- The only control of a desk device: a finger presses it and it works a switch inside. It must come back by itself and not rattle.
- Datum: the device's vertical axis and the desk.
- Opening: upright obround, 12.6 × 16.4 mm, centred 47.6 high. The outer surface is round about the axis, 36.5 in front of it there, and leans back 0.395 per mm of height. The wall round the opening is 3 mm thick.
- Switch: plunger tip 29 in front of the axis at height 47.6; 2.6 N, 0.25 mm travel.
- Fixing place below: two shell ribs with inner faces 4.9 either side of the middle and a seat 39.4 in front of the axis, from 20 to 26 high. A post closes it from behind, leaving 1.31 mm near the top and, by its draft, 1.26 mm at the bottom.
- Total press about 3 N.
- 200,000 a year, dry indoor use.

A separate return spring would be one more piece to fit, so the button is moulded in ABS with its own. An 8 mm wide tail, 1 mm thick above and 1.3 mm below, runs down to a heel, which the post clamps against the ribs. Two lugs on the heel are 0.02 mm oversize a side, so it stays put until the post arrives.

The stem stops 0.35 mm short of the switch, so tolerances can't hold the switch closed. With the switch's travel the stroke is 0.6 mm. Over about 13 mm of free tail that bends the plastic by some 0.2% strain and adds about 0.4 N to the switch's 2.6 N.

The head stands 0.4 mm proud, with about 0.3 mm of gap round it. A flange behind the wall overlaps the opening by 0.6 mm, so the button can't be pulled out. The head is hollow behind a 1.5 mm face, which keeps its walls even and limits sink.

The model, in FreeCAD:

```python
"""Button."""

import FreeCAD as App
import Part
from FreeCAD import Vector
from math import hypot, radians, tan

LEAST_DRAFT = 0.6
BASE_R = 46.5
TOP_R = 24.3
FRONT_SLOPE, FRONT_R = 0.395, 36.5  # radius lost a mm of height; radius at the button
TONGUE_T = 1.5
BUTTON_W = 12
BUTTON_H = 15.8
BUTTON_Z = 47.6
BUTTON_EDGE = 0.3
HEEL_W, HEEL_T, HEEL_Y, HEEL_Z, HEEL_TOP = 15, 1.3, -39.4, 20, 26  # the fixed end of the button's tail
HEEL_RIB_X = 4.9
BOARD_T = 1
BOARD_Y = -23
SWITCH_H = 5


def front_cone(depth, low=34, high=58):
    """The device's round outer surface at the opening, or one that lies deeper."""
    front = lambda z: FRONT_R + FRONT_SLOPE * (BUTTON_Z - z) - depth * hypot(1, FRONT_SLOPE)
    return Part.makeCone(front(low), front(high), high - low, Vector(0, 0, low))


def button_prism(grow, draft=0):
    length = 17
    sections = []
    for y, inset in ((-26, 0), (-26 - length, length * tan(radians(draft)))):
        r = BUTTON_W / 2 + grow - inset
        top = BUTTON_Z + (BUTTON_H - BUTTON_W) / 2
        bottom = BUTTON_Z - (BUTTON_H - BUTTON_W) / 2
        sections.append(Part.Wire([
            Part.LineSegment(Vector(r, y, bottom), Vector(r, y, top)).toShape(),
            Part.Arc(Vector(r, y, top), Vector(0, y, top + r), Vector(-r, y, top)).toShape(),
            Part.LineSegment(Vector(-r, y, top), Vector(-r, y, bottom)).toShape(),
            Part.Arc(Vector(-r, y, bottom), Vector(0, y, bottom - r), Vector(r, y, bottom)).toShape(),
        ]))
    return Part.makeLoft(sections, True, True)


SWITCH_Y, STEM_GAP = BOARD_Y - BOARD_T - SWITCH_H, 0.35  # the gap keeps the switch open whatever the tolerances
FLANGE_DEPTH, FLANGE_T, FLANGE = 2 * TONGUE_T, 1, 0.9
TAIL_W = 8
HEEL_LUG = 1.2


def tail_surface(depth):
    """All that lies behind a surface which follows the device's outer surface at some depth, and then drops straight to the button's heel."""
    y = HEEL_Y - (FLANGE_DEPTH - depth) / FLANGE_T * HEEL_T
    behind = Part.makeBox(120, 120, 100, Vector(-60, y, 0))
    return front_cone(depth, HEEL_Z - 10).common(behind)


def make_button():
    tail = Part.makeBox(TAIL_W, BASE_R - TOP_R, BUTTON_Z - HEEL_TOP, Vector(-TAIL_W / 2, -BASE_R, HEEL_TOP))
    heel = Part.makeBox(HEEL_W, BASE_R - TOP_R, HEEL_TOP - HEEL_Z, Vector(-HEEL_W / 2, -BASE_R, HEEL_Z))
    flange = button_prism(FLANGE).fuse(tail).fuse(heel).removeSplitter()
    flange = flange.common(tail_surface(FLANGE_DEPTH))

    hollow = button_prism(-1.2, LEAST_DRAFT).common(front_cone(1.1))

    button = button_prism(0.08, LEAST_DRAFT).common(front_cone(-0.4))
    front = min(button.Faces, key=lambda f: f.CenterOfMass.y)
    button = button.makeFillet(BUTTON_EDGE, front.Edges)
    button = button.fuse(flange).removeSplitter()
    button = button.cut(tail_surface(FLANGE_DEPTH + FLANGE_T))
    button = button.cut(hollow)

    # the stem that presses the switch
    root, tip = FRONT_R - 0.4, STEM_GAP - SWITCH_Y
    stem_r = 2.2 / 2
    stem = Part.makeCone(stem_r + (root - tip) * tan(radians(LEAST_DRAFT)), stem_r, root - tip,
                         Vector(0, -root, BUTTON_Z), Vector(0, 1, 0))
    button = button.fuse(stem)

    # two lugs centre the heel between the shell's ribs and grip there
    out, tip = HEEL_RIB_X + 0.02, HEEL_Y - HEEL_LUG
    corners = [(out - HEEL_LUG, HEEL_Y), (out - HEEL_LUG, tip), (out - 0.3, tip), (out, tip + 0.4), (out, HEEL_Y)]
    for side in (1, -1):
        points = [Vector(side * x, y, HEEL_Z + 0.5) for x, y in corners]
        profile = Part.Face(Part.makePolygon(points + points[:1]))
        button = button.fuse(profile.extrude(Vector(0, 0, HEEL_TOP - HEEL_Z - 1)))
    return button.removeSplitter()


result = make_button()
Part.show(result)
```
